Round the foot of a robot runs a drum-shaped guard that keeps hands and cardboard dust away from the turning parts. Your part is the front quarter on one side; turned over, it must also serve on the other. Angles count from the front middle, heights from the base's underside.

At the front it lies on a steel strap of 238.5 mm outside radius, with M5 threads 3.8° from the middle at heights of 52, 120, 188 and 256 mm. At 90° it meets the guard's next piece, and a steel strip behind the joint ties the two together. The base's foot ends at 24 mm. The turret's disc, 250 mm in radius, turns above 288 mm. Nothing loads it but a hand or a knee. 600 a year.

With only knocks to bear, this is a sheet job: 1.5 mm DC01, cut flat with its holes, then rolled to 238.5 mm inside radius, spot-welded to the strip behind the joint, and only then powder coated, since the coat would keep the welding current out. The steel rolls easily and takes spot welds.

It stands from 25 to 283 mm, 1 mm over the foot and 5 mm under the turning disc. Those heights lie evenly about the screw row, whose middle is at 154 mm, so the same sheet turned over fits the other side and one program cuts both.

It spans 89.6°, which leaves 0.2° free at each end: 0.8 mm, or 1.7 mm between two sheets, for coating and rolling error. Four 5.5 mm holes stand 15 mm in from the front edge. The other edge is plain, since it is welded.

The part in build123d (millimetres):

```python
"""Drum cover. Its own middle lies on +y, so the guard's front middle is 45 degrees from there, toward +x."""

from build123d import *

CLEAR = {3: 3.4, 4: 4.5, 5: 5.5, 6: 6.6, 8: 9, 10: 11, 12: 13.5, 16: 17.5, 20: 22}
DRUM_R, DRUM_T, DRUM_LOW, DRUM_HIGH = 238.5, 1.5, 25, 283
DRUM_END = 38
STRIP_ANGLE = 41.6
STRIP_SCREWS = (52, 120, 188, 256)
DRUM_SEAM = 0.4
WAYS = {"+X": (1, 0, 0), "-X": (-1, 0, 0), "+Y": (0, 1, 0), "-Y": (0, -1, 0), "+Z": (0, 0, 1), "-Z": (0, 0, -1)}


def at(x=0, y=0, z=0, way="+Z"):
    """A place on a face that looks the given way."""
    return Plane((x, y, z), x_dir=(0, 1, 0) if way[1] == "X" else (1, 0, 0), z_dir=WAYS[way]).location


def raised(places, height):
    return [place * Pos(0, 0, height) for place in places]


def outline(points, plane=Plane.XY):
    """A closed sketch through (x, y) or (x, y, corner radius)."""
    with BuildSketch(plane) as sketch:
        Polygon(*[p[:2] for p in points], align=None)
        for p in points:
            if len(p) > 2:
                fillet(sketch.vertices().sort_by_distance((*p[:2], 0))[0], p[2])
    return sketch.sketch


def rod(places, d, z0, z1, mode=Mode.ADD):
    with Locations(*raised(places, (z0 + z1) / 2)):
        Cylinder(d / 2, abs(z1 - z0), mode=mode)


def rolled(r, t, sweep, low, high, holes):
    """Sheet rolled round the z axis, symmetric about +y."""
    with BuildPart() as sheet:
        revolve(outline([(r, low), (r + t, low), (r + t, high), (r, high)], Plane(Rot(0, 0, 90 - sweep / 2) * Plane.XZ.location)), Axis.Z, sweep)
        if holes:
            rod(holes, CLEAR[5], -1, 5, Mode.SUBTRACT)
    return sheet.part


def screw_rows(*angles):
    return [Rot(0, 0, angle) * at(0, DRUM_R, z, "+Y") for angle in angles for z in STRIP_SCREWS]


DRUM_SWEEP = 90 - DRUM_SEAM
DRUM_EDGE = STRIP_ANGLE - DRUM_END
DRUM_SHEET = (DRUM_R, DRUM_T, DRUM_SWEEP, DRUM_LOW, DRUM_HIGH, screw_rows(DRUM_EDGE - DRUM_SWEEP / 2))

result = rolled(*DRUM_SHEET)
```
